- Keeps walls away from one propeller of a toy quadcopter. The arm points diagonally, 45 degrees from the craft's sides, and flat walls may come square to either side.
- Datum: rotor axis at seam height, x outward along the arm, z up, mm.
- Blades sweep a radius of 58.5 between z = 15 and 24.
- Mount: a cap with a flat top at z = 6.6. A round crown stands on it at x = 11.1, 10.7 mm across at its foot and 10.5 at its top, z = 11.6. A 1.4 mm tapping screw with a 2.7 mm head goes in at x = 19.7.
- Load: the whole craft, 130 g at 1 m/s (65 mJ), without touching a blade or breaking.
- Room: 71 mm from the rotor axis, measured square to the craft's sides.
- Every gram costs flight time.
- 400,000 a year.

Walls arrive up to 45 degrees either side of the arm, so the rim covers 101 degrees, a little past both. Its inner face is at radius 66, 7.5 mm outside the blade tips. A thin bulge carries the middle out to 73 mm.

I choose moulded polypropylene because it bends far and springs back. The rim is only 3.2 x 1.6 mm. Three spokes fan out from the crown 59 degrees apart, pass under the blades and crank up to the rim between radius 60 and 66, beyond the tips. They are 2.4 mm deep at the crank and 4.6 mm at the ring, where bending is greatest; that depth makes the root about seven times as stiff. Small webs widen the roots.

One small screw can't hold a lever this long. The ring therefore pushes over the crown and grips it with six ribs, about 0.035 mm a side, and takes the moment. The screw only keeps the guard down.

CAD program (build123d, mm):

```python
"""Guard."""

import math
from build123d import *

DRAFT = math.tan(math.radians(1))
LEAD_IN = 0.3  # chamfer on pegs, spigots and their holes
CLEAR_D = 1.7
HEAD_ROOM_D = 3.2
POD_SCREWS = (-17.5, 19.7)
TRIM_TOP = 5.6
CAP_TOP, CAP_D, CAP_CROWN = TRIM_TOP + 1, 10.6, 11.6
MODULE = 0.3
PINION_TEETH = 11
GEAR_TEETH = 63
MOTOR_X = MODULE * (PINION_TEETH + GEAR_TEETH) / 2
BLADE_Z = 19.5
GUARD_R, GUARD_RIM, GUARD_SWEEP = 67.6, (3.2, 1.6), 101
SPOKE, SPOKE_ANGLE, SPOKE_RISE, HORN_R = (2.8, 2.4), 59, (60, 66), 70.4
SPOKE_ROOT, SPOKE_WEB = 4.6, (13, 3)  # depth at the ring; reach and half width of the web there
GUARD_Z, GUARD_RING_D, GUARD_TOP = CAP_TOP + 0.1 + SPOKE[1] / 2, 13.6, CAP_TOP + 0.2 + SPOKE_ROOT
BULGE_R, BULGE_TO = 13.5, 73


def both_sides(corners, across="y"):
    """Corners of a symmetric plan from those of one half, mirrored in y or in x."""
    return [*((x, -y, r) if across == "y" else (-x, y, r) for x, y, r in corners), *reversed(corners)]


def outline(corners, z=0, inset=0):
    """A closed wire of lines and tangent arcs round corners (x, y, radius), at height z, moved inward by inset."""
    if sum(a[0] * b[1] - a[1] * b[0] for a, b in zip(corners, corners[1:] + corners[:1])) < 0:
        corners = corners[::-1]
    points, bends = [Vector(x, y, z) for x, y, _ in corners], []
    for k, point in enumerate(points):
        enter, leave = (point - points[k - 1]).normalized(), (points[(k + 1) % len(points)] - point).normalized()
        turn = math.atan2(enter.cross(leave).Z, enter.dot(leave))
        inward = Vector(0, 0, 1).cross(enter + leave).normalized()
        point += inward * (inset / math.cos(turn / 2))
        r = max(corners[k][2] - math.copysign(1, turn) * inset, 0.2) if corners[k][2] else 0
        run = r * abs(math.tan(turn / 2))
        bends.append((point - enter * run, point + inward * math.copysign(r / math.cos(turn / 2) - r, turn), point + leave * run, r))
    edges = []
    for k, (start, middle, end, r) in enumerate(bends):
        edges.append(Edge.make_line(bends[k - 1][2], start))
        if r:
            edges.append(Edge.make_three_point_arc(start, middle, end))
    return Wire(edges)


def pin(at, d, z0, z1):
    return Solid.make_cylinder(d / 2, abs(z1 - z0), Plane((at[0], at[1], min(z0, z1))))


def boss(at, d, tip, root):
    """A post that is d across at its tip and grows by its draft toward its root."""
    return Solid.make_cone(d / 2, d / 2 + DRAFT * abs(root - tip), abs(root - tip), Plane((at[0], at[1], tip), z_dir=(0, 0, root - tip)))


def funnel(at, d, mouth, way):
    """The lead-in of a hole that runs from its mouth upward (1) or downward (-1)."""
    return Solid.make_cone(d / 2 + LEAD_IN, d / 2 - 0.1, LEAD_IN + 0.1, Plane((at[0], at[1], mouth), z_dir=(0, 0, way)))


def spoke_run(angle, r):
    """How far a spoke that leaves the motor axis at this angle runs until it is r from the rotor axis."""
    way = Vector(1, 0, 0).rotate(Axis.Z, angle)
    return math.sqrt(r * r - (MOTOR_X * way.Y) ** 2) - MOTOR_X * way.X


def spoke(angle, end):
    """A guard's spoke that leaves the motor axis at this angle: deepest at the ring, and cranked up to the rim beyond the blades."""
    (wide, deep), knee = SPOKE, spoke_run(angle, SPOKE_RISE[0])
    with BuildPart() as bar:
        for x, high in ((CAP_D / 2 - 1, SPOKE_ROOT), (knee - 2, deep)):
            with BuildSketch(Plane.YZ.offset(x)) as section:
                with Locations((0, GUARD_Z - deep / 2)):
                    Trapezoid(wide, high, 89, align=(Align.CENTER, Align.MIN))
                fillet(vertices(), 0.5)
        loft()
        with BuildLine(Plane.XZ):
            FilletPolyline((knee - 2, GUARD_Z), (knee, GUARD_Z), (spoke_run(angle, SPOKE_RISE[1]), BLADE_Z), (spoke_run(angle, end), BLADE_Z), radius=2.4)
        sweep(section.sketch.face())
    return Pos(MOTOR_X, 0) * Rot(0, 0, angle) * bar.part


motor, screw_at, (reach, half) = (MOTOR_X, 0), (POD_SCREWS[1], 0), SPOKE_WEB
with BuildPart() as guard:
    with BuildSketch(Plane.XZ.rotated((0, 0, -GUARD_SWEEP / 2))), Locations((GUARD_R, BLADE_Z)):
        RectangleRounded(*GUARD_RIM, 0.5)
    revolve(axis=Axis.Z, revolution_arc=GUARD_SWEEP)
    add([spoke(0, GUARD_R + 0.5), spoke(SPOKE_ANGLE, HORN_R), spoke(-SPOKE_ANGLE, HORN_R)])
    with BuildSketch(Plane.XY.offset(BLADE_Z)):
        with Locations((BULGE_TO - BULGE_R, 0)):
            Circle(BULGE_R)
        Circle(GUARD_R + 0.8, mode=Mode.SUBTRACT)
    extrude(amount=0.6, both=True)
    with BuildSketch(Plane.XY.offset(CAP_TOP)):
        add(Face(outline(both_sides([(14, 5.2, 0), (26.2, 2, 2)]))))
        with Locations(motor), PolarLocations(0, 2, -SPOKE_ANGLE, 2 * SPOKE_ANGLE, endpoint=True):
            Polygon(*(corner[:2] for corner in both_sides([(CAP_D / 2 - 1, half, 0), (reach, SPOKE[0] / 2 - 0.3, 0)])), align=None)
    extrude(amount=GUARD_Z - CAP_TOP, dir=(0, 0, 1))
    add([boss(motor, GUARD_RING_D, GUARD_TOP, CAP_TOP), boss(screw_at, HEAD_ROOM_D + 2.4, GUARD_TOP, CAP_TOP)])
    # The ring is pushed over the cap's crown and grips it by six ribs, so that the screw carries no moment
    add(boss(motor, CAP_D + 0.1, CAP_CROWN, CAP_TOP), mode=Mode.SUBTRACT)
    with Locations(motor), PolarLocations(CAP_D / 2 + 0.45, 6):
        add(boss((0, 0), 0.9, CAP_TOP, GUARD_TOP))
    add([funnel(motor, CAP_D + 0.25, CAP_TOP, 1), pin(screw_at, CLEAR_D, CAP_TOP, GUARD_Z), boss(screw_at, HEAD_ROOM_D, GUARD_Z, GUARD_TOP)], mode=Mode.SUBTRACT)

result = guard.part
```
